Design the carrier for the rear roller of a small table robot, a bought plastic bead 8 mm across and 7 mm wide with a 1.6 mm through hole. The bead turns about a crosswise axis 8 mm behind the robot's cover screw and 10.2 mm below the box's underside, and takes up to 20 N from below when a hand leans on the robot. A sheet plate under the box grips the carrier along two parallel lines, 13.3 mm apart and 1.3 mm below the underside, from 10 mm ahead of the screw to 3.6 mm behind it; the screw's 4.2 mm head must stay reachable from below, the bead goes on before the plate is closed, use is indoors, and the yearly need is 20.

A separate axle would need something to keep it in the bead. Instead one length of wire does everything: two legs for the plate to grip, and two ends turned inward as stub axles. It is closed at the front, 13 mm ahead of the screw, so the screw head lies open between the legs.

The wire is 1.4 mm, which runs freely in the 1.6 mm hole. Each stub reaches 2.5 mm into the bead, so each side must spring out by that much to let it in. I estimate 10 N and about 900 MPa for this, which calls for spring-hard stainless 301; soft wire would stay open.

Under 20 N each leg bends over 4.4 mm behind the plate's grip: 10 × 4.4 / 0.27 = 163 MPa, or about 220 with the twist from its stub.

All six bends have a 2.8 mm centreline radius, twice the wire's thickness. The last two end 0.35 mm from the bead's faces and take its side thrust.

CAD program (CadQuery, mm):

```python
"""Tail handle."""

import math
import cadquery as cq

BOARD_T = 1.6
PAD_T = 2
BOX_H = 15.5
BOX_TOP = -BOARD_T - PAD_T
MOTOR_Z = -6.7
MOTOR_TILT = 16  # the same on both sides
WHEEL_D = 6.5
WHEEL_L = 7.9
WHEEL_EDGE = 2.2
WHEEL_TOP = -19.4
TILT = math.radians(MOTOR_TILT)
DECK_Z = -MOTOR_Z + (WHEEL_L - WHEEL_EDGE - WHEEL_TOP) * math.cos(TILT) + (WHEEL_D / 2 - WHEEL_EDGE) * math.sin(TILT) + WHEEL_EDGE
TAIL_W = 15.9
TAIL_T = 0.6
HANDLE_D = 1.4
HANDLE_BEND = 2 * HANDLE_D
HANDLE_LEG_X = TAIL_W / 2 - TAIL_T - HANDLE_D / 2
HANDLE_Z = -TAIL_T - HANDLE_D / 2
HANDLE_FRONT_Y = -13
HANDLE_KNEE_Y = 6.2
HANDLE_TIP_X = 1  # the two stub axles end inside the bead
BEAD_D = 8
BEAD_Y = 8
BEAD_Z = BEAD_D / 2 - (DECK_Z + BOX_TOP - BOX_H)


def bent(corners, radius):
    return cq.Wire.makePolygon([cq.Vector(*c) for c in corners]).fillet(radius)


def handle_corners():
    """A fork, closed at the front, whose two ends point inward as the bead's axle"""
    half = [(HANDLE_TIP_X, BEAD_Y, BEAD_Z), (HANDLE_LEG_X, BEAD_Y, BEAD_Z), (HANDLE_LEG_X, HANDLE_KNEE_Y, HANDLE_Z), (HANDLE_LEG_X, HANDLE_FRONT_Y, HANDLE_Z)]
    return half + [(-x, y, z) for x, y, z in reversed(half)]


path = bent(handle_corners(), HANDLE_BEND)

result = (
    cq.Workplane("YZ", origin=(HANDLE_TIP_X, BEAD_Y, BEAD_Z))
    .circle(HANDLE_D / 2)
    .sweep(path)
)
```
